Under the aircraft's tail sit two female power contacts; design one. At each landing it comes down over a pin on the station and then passes 300 A for about eight minutes.

The datum is the mating face of the insulating block that holds it. The block is 40 mm thick, with an 18 mm hole that widens to 22.4 mm over the first 3 mm. The pin is 11.92 mm across and enters 26 mm deep; its last 4 mm taper to 6 mm. It may arrive 2 mm off to the side, and then floats into line.

Contact is made by a bought louvred band, 16 mm wide, which seats in a 13.2 mm groove and needs the pin's full diameter along its whole width. On the far side an M10 lug, 3 mm thick, is clamped with a 2.5 mm washer and an 8.4 mm nut. A 4.76 mm aluminium plate lies on the block's back, open to 18 mm from the contact's axis, and the lug reaches out over it. Damp, chemical-laden air. Yearly need: 2,000.

The pin has its full diameter only for the first 22 mm, so the band's groove runs from 6 to 22 mm deep. That fixes the inside: a 12 mm bore, drilled 30 mm deep so that the pin's tip never touches bottom.

The mouth opens from 12 to 18 mm over 3 mm. Together with the pin's taper this catches a pin 2 mm off line.

The part is turned from copper bar in two set-ups and silver plated. Round the groove the wall is 2.4 mm, or 119 mm² of copper, which makes 2.5 A/mm² at 300 A.

A 22 × 3 mm collar lies flush in the block's face. The shank is knurled to 18.06 mm and grips the 18 mm hole, so the nut can be tightened from one side. It stands 8 mm out of the block's back, which keeps the live lug 3.2 mm clear of the aluminium plate, and the lug is clamped on that copper shoulder by a 16 mm M10 stud.

The model, in CadQuery:

```python
"""Charge sleeve. The block's mating face is z = 0; the part is drawn upside down, its mouth up and its stud down."""

import math
import cadquery as cq

SOCKET_H = 40
PIN_D, PIN_LEN, PIN_COLLAR, STUD_D, SHANK_D = 12, 26, (22, 3), 10, 18
SHOULDER = 8
STUD_OUT = 16
BAND = (13.2, 16)
BAND_DEPTH = 6


def tan(angle):
    return math.tan(math.radians(angle))


def spin(profile):
    """Revolves (radius, height) points about the Z axis."""
    return cq.Workplane("XZ").polyline(profile).close().revolve(360, (0, 0), (0, 1))


SHANK_FIT = 0.06  # knurled, so that the nut can be tightened


def contact_shank(h):
    """From the collar, through a block so high, to the end of the stud."""
    r, seat, end = (SHANK_D + SHANK_FIT) / 2, -h - SHOULDER, -h - SHOULDER - STUD_OUT
    return [
        (PIN_COLLAR[0] / 2, 0),
        (PIN_COLLAR[0] / 2, -PIN_COLLAR[1]),
        (r, -PIN_COLLAR[1]),
        (r, seat + 0.5),
        (r - 0.5, seat),
        (STUD_D / 2, seat),
        (STUD_D / 2, end + 1),
        (STUD_D / 2 - 1, end),
    ]


SLEEVE_PROFILE = contact_shank(SOCKET_H)
SLEEVE_DEPTH, SLEEVE_MOUTH = PIN_LEN + 4, 3

bore = spin([
    (0, 0),
    (PIN_D / 2 + SLEEVE_MOUTH, 0),
    (PIN_D / 2, -SLEEVE_MOUTH),
    (PIN_D / 2, -SLEEVE_DEPTH),
    (0, -SLEEVE_DEPTH - PIN_D / 2 / tan(59)),
])
band = cq.Workplane("XY").workplane(offset=-BAND_DEPTH).circle(BAND[0] / 2).extrude(-BAND[1])

result = spin([(0, 0), *SLEEVE_PROFILE, (0, SLEEVE_PROFILE[-1][1])]).cut(bore).cut(band)
```
